A hand pump's rocking lever drives a wing inside a chamber. Design the shaft between them. All heights are above the chamber floor.

- Rear bearing: blind, Ø25 H7, 10 mm deep below the floor
- Wing: bore Ø22 H7, 79.8 mm long, rear side to sit at 0.1 mm; keyway for a 6 × 6 × 56 key, 2.8 mm deep in the hub. It must not work loose.
- Cover bearing: Ø22 H7, from 80 to 103 mm
- Packing for Ø22 above that, then a gland nut whose top is at 145 mm
- Lever: hub 34 mm long with its underside at 172 mm, 17.05 mm square hole with a 0.8 mm lead-in; held by a 3 mm washer and an M12 nut, 10.8 mm high
- Torque: 92 N m at a hard pull, reversing at each stroke
- Wet with diesel or water below the packing
- Yearly need: 3,000

Torque reverses at every stroke, so the shaft is C45 steel, turned from bar, with journals and wing seat ground between two centre holes.

The rear journal is Ø24.96. Its step is the shoulder that the wing is pressed against. The wing seat is Ø22.02, a light press fit, and ends 63 mm above the floor. The key reaches 73 mm, so the wing finds the key before it starts to press. Above the seat the shaft is Ø21.96 and runs free in the cover.

The drive is a 17 mm square. At 92 N m it carries 92,000 / (0.208 × 17³) = 90 MPa before the notch at its root, which is eased by a 0.76 mm radius that fits inside the lever's lead-in.

The square ends 1 mm below the top of the lever's hub, so the nut clamps the hub and not the shaft. Total length is 229.5 mm.

The model, in CadQuery:

```python
"""Shaft. Along z, rear end down, with the chamber floor at z = 15 and a centre hole at each end."""

from math import radians, tan
import cadquery as cq

floor_z = 15
shaft_d = 22
wing_play, run_play = 0.1, 0.04  # a side round the wing; on the diameter in the bearings
lead_in = 0.5  # chamfer on the rear end
bearing_d, bearing_depth = 25, 10
press_fit, seat_top = 0.02, 78  # a light press fit in the wing, which begins once the key has entered
key_w = 6
key_l = 56
key_z = 60
shaft_keyway = 3.5
shaft_z, collar_top = floor_z - bearing_depth + 0.5, floor_z + wing_play  # the thicker rear journal is the wing's shoulder
square_z, shaft_top = 187, 235
square = 17
square_root = 0.03 * 25.4
relief_l = 3.15
stud_relief = 9.4
seat_relief = 21.4
stud_d = 12
centre_d = 5
boss_h = 34
lever_top = square_z + boss_h
shoulder_z = lever_top - 1  # the nut clamps the hub before it reaches the square

# Round-ended, standing on the floor of its keyway
key = (
    cq.Workplane("YZ", origin=(shaft_d / 2 - shaft_keyway, 0, key_z))
    .slot2D(key_l, key_w, 90)
    .extrude(key_w)
)

rear, journal, seat, stud = (bearing_d - run_play) / 2, (shaft_d - run_play) / 2, (shaft_d + press_fit) / 2, stud_d / 2
groove, relief, centre_l = seat_relief / 2, stud_relief / 2, centre_d / 2 / tan(radians(30))

flats = (
    cq.Workplane("XY", origin=(0, 0, square_z))
    .circle(shaft_d)
    .rect(square, square)
    .extrude(boss_h)
    .faces("<Z")
    .edges("%LINE")
    .fillet(square_root)
)

result = (
    cq.Workplane("XZ")
    .polyline([(0, shaft_z + centre_l), (centre_d / 2, shaft_z), (rear - lead_in, shaft_z), (rear, shaft_z + lead_in), (rear, collar_top),
               (groove, collar_top), (groove, collar_top + relief_l), (seat, collar_top + relief_l), (seat, seat_top), (journal, seat_top),
               (journal, shoulder_z - 1), (journal - 1, shoulder_z), (relief, shoulder_z), (relief, shoulder_z + relief_l), (stud, shoulder_z + relief_l),
               (stud, shaft_top - stud + relief), (relief, shaft_top), (centre_d / 2, shaft_top), (0, shaft_top - centre_l)])
    .close()
    .revolve(360, (0, 0, 0), (0, 1, 0))
    .cut(flats)
    .cut(key)
)
```
